An optical encoder in a servo motor needs a wall round its glass disk against dust, and a fixed place for its light source, at up to about 95 °C. Heights count from the housing face it stands on, and radii from the shaft: a 45.8 mm deck rises 1 mm inside it; the 40 mm disk spins between 3.9 and 4.9 mm; a circuit board 56.5 mm across lies at 8 mm, with a 7.9 mm hole for the light source and a 6 mm hole in the middle, round the 4 mm end of the encoder's shaft; and three M2 screws on a 51 mm circle, at 30°, 150° and 270°, pass through board and wall into the housing. The source, a can 4.7 mm across and 5.3 mm long below its 5.4 mm flange, must shine straight down at a radius of 17.5 mm, at 270°; the yearly need is 20,000.

One moulding can do both jobs, and then the light's radius depends on two fits, at the deck and round the can. Its angle depends on the screws too: their 2.4 mm holes let the ring turn by 0.14 mm each way at the light. The bore is 46 mm at the foot and sits on the deck with 0.1 mm a side. The wall is 1.5 mm thick and 8 mm high, so it closes against the board. The 1 mm gap round the shaft's end stays open, and there only the motor's cover keeps dust out. Three bosses of 4.8 mm take the screws.

An arm 10 mm wide reaches in from the wall, just under the board. It ends in a boss bored 4.9 mm for the can. A bore of the can's own 4.7 mm leaves no play: a can slightly large, or a bore slightly small, jams and may split the boss. At 4.85 mm a can of 4.8 mm would have no play if the bore came out 0.05 mm small. At 4.9 mm it still has 0.05 mm then, and with a 4.7 mm can pushed to one side the flange still overlaps the bore's edge by 0.15 mm. That can has 0.1 mm a side, which with the 0.1 mm at the deck lets the light stand up to 0.2 mm off its radius. The boss rises through the board to 11 mm, where the can's flange rests; the can then ends at 5.7 mm and the boss at 5.6 mm, 0.7 mm above the disk. PBT with 30% glass stays stiff at 95 °C. All faces draw along the axis with 1° on the walls, and the mould needs no slides.

The model, in FreeCAD:

```python
"""Dust ring."""

import math
import FreeCAD as App
import Part
from FreeCAD import Vector

LEAD_IN = 0.5
DRAFT_PLASTIC = 1
CLEAR = {2: 2.4, 3: 3.4, 4: 4.5}  # clearance holes by thread
TRACK_R = 17.5
DUST_RING_BORE = 46
DUST_WALL = 1.5
DUST_RING_H = 8
BOARD_CIRCLE, BOARD_SCREW_ANGLE, BOARD_BOSS_D, ARM_W = 51, 30, 4.8, 10
LED_D, LED_PLAY = 4.7, 0.2  # the can, and its play in the boss, on the diameter
LED_BOSS_D = 7.3
LED_BOSS_UNDER = 2.4
LED_BOSS_OVER = 3


def polar(radius, angle):
    return radius * math.cos(math.radians(angle)), radius * math.sin(math.radians(angle))


def slope(length, angle):
    return length * math.tan(math.radians(angle))


def circle_of(diameter, count, first):
    return [polar(diameter / 2, first + k * 360 / count) for k in range(count)]


BOARD_SCREWS = circle_of(BOARD_CIRCLE, 3, BOARD_SCREW_ANGLE)
LED = (0, -TRACK_R)


def u_shape(origin, width, length):
    """Round about the origin, and straight from there along -y."""
    r = width / 2
    left, right = origin + Vector(-r, 0, 0), origin + Vector(r, 0, 0)
    along = Vector(0, -length, 0)
    arc = Part.Arc(left, origin + Vector(0, r, 0), right).toShape()
    straight = Part.makePolygon([right, right + along, left + along, left])
    return Part.Face(Part.Wire([arc] + straight.Edges))


bore, lean = DUST_RING_BORE / 2, slope(DUST_RING_H, DRAFT_PLASTIC)
axis = Vector(0, 0, 1)

# The seams of the cones lie where the ring and its bosses overlap
outer = bore + DUST_WALL
ring = Part.makeCone(outer, outer - lean, DUST_RING_H).rotated(Vector(0, 0, 0), axis, BOARD_SCREW_ANGLE)
bosses = []
for x, y in BOARD_SCREWS:
    centre = Vector(x, y, 0)
    boss = Part.makeCone(BOARD_BOSS_D / 2, BOARD_BOSS_D / 2 - lean, DUST_RING_H, centre)
    bosses.append(boss.rotated(centre, axis, math.degrees(math.atan2(-y, -x))))
ring = ring.multiFuse(bosses).removeSplitter()
ring = ring.cut(Part.makeCone(bore, bore - lean, DUST_RING_H))

arm = u_shape(Vector(*LED, DUST_RING_H), ARM_W, bore - TRACK_R + LEAD_IN).extrude(Vector(0, 0, -DUST_WALL))
led_boss = Part.makeCylinder(
    LED_BOSS_D / 2, LED_BOSS_UNDER + LED_BOSS_OVER, Vector(*LED, DUST_RING_H - LED_BOSS_UNDER)
)
ring = ring.fuse(arm).removeSplitter()
ring = ring.fuse(led_boss).removeSplitter()

ring = ring.cut(Part.makeCylinder((LED_D + LED_PLAY) / 2, DUST_RING_H + LED_BOSS_OVER, Vector(*LED, 0)))
for x, y in BOARD_SCREWS:
    ring = ring.cut(Part.makeCylinder(CLEAR[2] / 2, DUST_RING_H, Vector(x, y, 0)))

result = ring.removeSplitter()
Part.show(result)
```
